Where a robot arm's jib hinges on its boom, a 30 mm pin passes through both side walls of the boom. Each wall needs a seat for the pin.

- The walls are 3.42 mm S355 plate, too thin to carry the pin alone.
- Load on each seat: 24 kN, with shocks. The pin does not turn in the seat and must not work loose.
- The jib's bearing flange runs 0.5 mm from the wall's inner face, so nothing may stand out there.
- The wall ends 34 mm from the pin axis, above and beyond it.
- Both seats must line up across the 163 mm between the walls.
- 24 a year, outdoors.

In the bare wall the pin would press with 24,000/(30 × 3.42) = 234 MPa, too much for a seat that must stay tight under shocks. A thicker wall would add weight along the whole boom, so I thicken it only at the pin, with a ring turned from S355 bar and welded on.

A 46 mm spigot fits a hole in the wall and is exactly as long as the wall is thick. It centres the ring for welding and ends flush inside, clear of the jib's flange. Outside, a 54 mm collar stands 7.94 mm high. Its 4 mm shoulder rests on the wall, and its rim takes the weld, 7 mm inside the wall's edge.

Between its chamfers the bore is 9.9 mm long, which brings the pressure down to 81 MPa. Both rings are bored to 30 mm in one line after welding. The model shows that finished bore; the rings are first turned to 28 mm, which leaves 1 mm a side for the cut.

The model, in FreeCAD:

```python
"""Knuckle boss."""

import FreeCAD as App
import Part
from FreeCAD import Vector

THIN = 3.42
THICK = 7.94
BOSS_H = THICK
KNUCKLE = dict(d=30, boss=54, wall=THIN)


def half_section(corners):
    """Half of a turned piece, through corners (radius, z)."""
    points = [Vector(x, 0, z) for x, z in corners]
    return Part.Face(Part.makePolygon(points + points[:1]))


pivot = KNUCKLE

bore, r, wall = pivot["d"] / 2, pivot["boss"] / 2, pivot["wall"]
boss = half_section([(bore + 0.5, -wall), (r - 4.5, -wall), (r - 4, 0.5 - wall), (r - 4, 0), (r, 0), (r, BOSS_H - 0.5), (r - 0.5, BOSS_H),
                     (bore + 1, BOSS_H), (bore, BOSS_H - 1), (bore, 0.5 - wall)]).revolve(Vector(0, 0, 0), Vector(0, 0, 1), 360)

result = boss
Part.show(result)
```
